A circuit breaker is cranked between three positions by a block on a screw. This part rides under the block; it tells a locking pawl and a pointer where the breaker is.

Datum in mm, breaker connected: x right of the screw, y rearward from the front, z up.
- Block: underside z 6.1, M3 threads at x ±15, y 117 and 133. Fixed base: top at z 3.
- The block moves rearward 13.9 to "test" and 19.1 to "disconnected".
- Pawl: a tooth 1.8 wide at y 132 drops in to x -68.5. It must be free to stay in for half a turn of the screw, 1 mm of travel.
- Pointer: a 3.9 mm rod turns about x 32, z 22; its arm, 18 long, lies at y 76. It points 34° up, level, then 34° down, driven both ways. The bent rod is fitted last, from behind.
- Keep clear: pawl arm to x 14, y 80, and to y 89 when the pawl is released; padlock tab to y 105.5 at x -54.
- Light forces, grease. 20,000 yearly.

Pawl and pointer both read the block's travel, so one piece serves both and they can't disagree. It is stamped from 2.5 mm DC01, which takes the tight 1.5 mm bend, and zinc-plated.

The flat part fills the space under the block with 0.6 mm to spare above the base. Its four screws are therefore countersunk. Sheet of 3 mm would leave only 0.1 mm, which is too little: it may come 0.15 mm over size, and the plate would then bind between block and base.

Three notches in the left edge lie at y 132, 118.1 and 112.9, one for each position. They are 3 mm wide. The tooth has 1.2 mm of play in them, more than the 1 mm of half a turn.

At the right, an arm runs forward past the pawl and is bent up into a wall at x 38. A slot in this wall slopes from above the pointer's axis to below it, and guides the arm from both sides, so no spring is needed. The slot is taller where the rod passes aslant. It is open at the rear, where the finished rod slips in.

CAD program (OpenSCAD, mm):

```openscad
// Notch plate. Its underside is z 0 here and z 3.6 in the brief; x and y are the brief's.

$fn = 96;
eps = 0.01;

SIDES = [-1, 1];

function polar(centre, radius, angle) = centre + radius * [cos(angle), sin(angle)];
function bearing(a, b) = atan2(b[1] - a[1], b[0] - a[0]);
function degrees(radians) = radians * 180 / PI;

CRANK_R = 22;  // lever on the cross shaft that moves the breaker; a link joins it to the block
RACK_TRAVEL = 45;
TEST_TRAVEL = 32;
DRIVE_Z = 22;
POINTER_X = 32;
CROSS_SHAFT = [235, 33];
SECTOR_MODULE = 4;
SECTOR_TEETH = 25;
SECTOR_R = SECTOR_MODULE * SECTOR_TEETH / 2;
SECTOR_SWING = degrees(RACK_TRAVEL / SECTOR_R);
RACK_LEVER_ANGLE = -90 - SECTOR_SWING / 2;
RACK_LEVER_PIN = polar(CROSS_SHAFT, CRANK_R, RACK_LEVER_ANGLE);
NUT_Y = 125;
RACK_LINK_L = norm(RACK_LEVER_PIN - [NUT_Y, DRIVE_Z]);
NOTCH_Z = 3.6;
NOTCH_T = 2.5;  // with NOTCH_Z it makes 6.1, the block's underside; 3 mm sheet could bind on the base
NOTCH_EDGE = -72;
NOTCH_Y = 132;
NOTCH_SCREWS = [for (s = SIDES, y = [-8, 8]) [s * 15, y]];
MARKS_X = 50.5;
MARK_PITCH = 12.5;
POINTER_ANGLE = bearing([POINTER_X, 0], [MARKS_X, MARK_PITCH]);
POSITIONS = [0, TEST_TRAVEL, RACK_TRAVEL];  // connected, test, disconnected: how far the breaker is out
POINTER_ROD_D = 3.9;
POINTER_ARM_Y = 76;
RAMP_X = 38;

// How far the block has run when the breaker is racked out so far.
function nut_travel(out) =
    let (pin = polar(CROSS_SHAFT, CRANK_R, RACK_LEVER_ANGLE + degrees(out / SECTOR_R)))
    pin[0] - sqrt(pow(RACK_LINK_L, 2) - pow(pin[1] - DRIVE_Z, 2)) - NUT_Y;

front = POINTER_ARM_Y - nut_travel(RACK_TRAVEL) - 8;
rear = POINTER_ARM_Y + 6;
high = 33;

function unit(v) = v / norm(v);

// The points of an arc that rounds the corner at here.
function rounded(before, here, after, radius) =
    let (
        a = unit(before - here),
        b = unit(after - here),
        half = acos(a * b) / 2,
        centre = here + unit(a + b) * radius / sin(half),
        middle = bearing(centre, here),
        reach = sign(cross(-a, b)) * (90 - half),
        steps = ceil($fn / 4)
    )
    [for (i = [0 : steps]) polar(centre, radius, middle + reach * (2 * i / steps - 1))];

// A closed outline through corners [u, v] or [u, v, radius].
module outline(corners) {
    n = len(corners);
    points = [for (c = corners) [c[0], c[1]]];
    polygon([
        for (k = [0 : n - 1])
            each len(corners[k]) < 3
                ? [points[k]]
                : rounded(points[(k + n - 1) % n], points[k], points[(k + 1) % n], corners[k][2])
    ]);
}

// Clearance hole for an ISO 10642 screw, with its head at the underside.
module countersink(size, depth) {
    hole_r = 0.55 * size;
    head_r = 1.12 * size;
    translate([0, 0, -eps]) {
        cylinder(r = hole_r, h = depth + 2 * eps);
        cylinder(r1 = head_r + eps, r2 = hole_r, h = head_r - hole_r + eps);
    }
}

// It holds the pointer's arm from above and below, and is the wider the more aslant the arm passes through.
module pointer_slot() {
    radius = POINTER_ROD_D / 2 + 0.1;
    axis = DRIVE_Z - NOTCH_Z;
    slope = tan(POINTER_ANGLE);
    aslant = POINTER_ROD_D / 2 * (norm([1, slope]) - 1);
    near = (RAMP_X - POINTER_X) * slope - aslant;
    far = (RAMP_X + NOTCH_T - POINTER_X) * slope + aslant;
    connected = POINTER_ARM_Y - nut_travel(POSITIONS[0]);
    test = POINTER_ARM_Y - nut_travel(POSITIONS[1]);
    out = POINTER_ARM_Y - nut_travel(POSITIONS[2]);

    for (end = [[connected, 1], [out, -1]])
        hull() {
            translate([test, axis]) circle(radius);
            for (rise = [near, far])
                translate([end[0], axis + end[1] * rise]) circle(radius);
        }
    translate([connected, axis + near - radius])
        square([10, far - near + 2 * radius]);
}

module flat_sheet() {
    linear_extrude(NOTCH_T)
        difference() {
            outline([
                [16, front, 2],
                [RAMP_X - 2, front],
                [RAMP_X - 2, rear],
                [RAMP_X - 5, rear + 3],
                [RAMP_X - 5, NOTCH_Y + 8, 3],
                [NOTCH_EDGE, NOTCH_Y + 8, 2],
                [NOTCH_EDGE, 106, 2],
                [16, 106, 3]
            ]);
            for (out = POSITIONS)
                translate([NOTCH_EDGE, NOTCH_Y - nut_travel(out)])
                    square([7, 3], center = true);
        }
}

module bent_flange() {
    bend_r = 1.5;
    translate([0, rear, 0])
        rotate([90, 0, 0])
            linear_extrude(rear - front)
                outline([
                    [RAMP_X - 3, 0],
                    [RAMP_X + NOTCH_T, 0, bend_r + NOTCH_T],
                    [RAMP_X + NOTCH_T, high],
                    [RAMP_X, high],
                    [RAMP_X, NOTCH_T, bend_r],
                    [RAMP_X - 3, NOTCH_T]
                ]);
}

difference() {
    union() {
        flat_sheet();
        bent_flange();
    }
    translate([RAMP_X - eps, 0, 0])
        rotate([90, 0, 90])
            linear_extrude(NOTCH_T + 2 * eps)
                pointer_slot();
    for (at = NOTCH_SCREWS)
        translate([at[0], NUT_Y + at[1], 0])
            countersink(3, NOTCH_T);
}
```
